Job: a strong spring keeps a rubber track tight by pushing its idler wheel forward. This part is the wall in the track frame that the spring pushes against.

Neighbours, from the axis of the tension rod and the face that the spring sits on:
- Frame sides: steel plates, 152 mm apart, weldable
- Frame roof: underside 83 mm above the axis
- Spring: 80 mm outside diameter, on the axis
- An M20 rod slides through, with a washer and nuts on the far side
- A track roller, 130 mm in diameter, turns 55 mm in front of the spring face and 85 mm below the axis

Load: 10.1 kN from the spring when the idler gives way to a stone. Mud gets everywhere.

Eight are needed each year.

The wall is a short beam between the two frame sides, loaded by the spring's ring. Taken as free at its ends, it bends with 5.05 kN × 55 mm = 0.28 kN m. At the rod's hole a 20 mm plate has (128 − 22) × 20² / 6 = 7,070 mm³ left, so the stress is about 40 MPa. S235 is plenty.

The outline comes from the neighbours. The plate is 152 mm wide to meet both sides for welding, and reaches up to the roof. Its lower edge is 45 mm below the axis: 5 mm more than the spring needs for a full seat, and still 3 mm clear of the roller.

One 22 mm hole lets the M20 rod slide when the idler moves back. A laser cuts the outline and the hole together.

The model, in CadQuery:

```python
"""Bulkhead."""

import cadquery as cq

CLEAR = {3: 3.4, 4: 4.5, 5: 5.5, 6: 6.6, 8: 9, 10: 11, 12: 13.5, 16: 17.5, 20: 22}  # clearance holes by thread
SIDE_GAP = 152
SIDE_TOP = 95
TRACK_ROOF_T = 6
BULKHEAD_T = 20
BULKHEAD_LOW = -45

TRACK_ROOF_Z = SIDE_TOP - 2 * TRACK_ROOF_T

result = (
    cq.Workplane("XY")
    .center(0, (TRACK_ROOF_Z + BULKHEAD_LOW) / 2)
    .rect(SIDE_GAP, TRACK_ROOF_Z - BULKHEAD_LOW)
    .extrude(BULKHEAD_T)
    .cut(cq.Workplane("XY").circle(CLEAR[20] / 2).extrude(BULKHEAD_T))
)
```
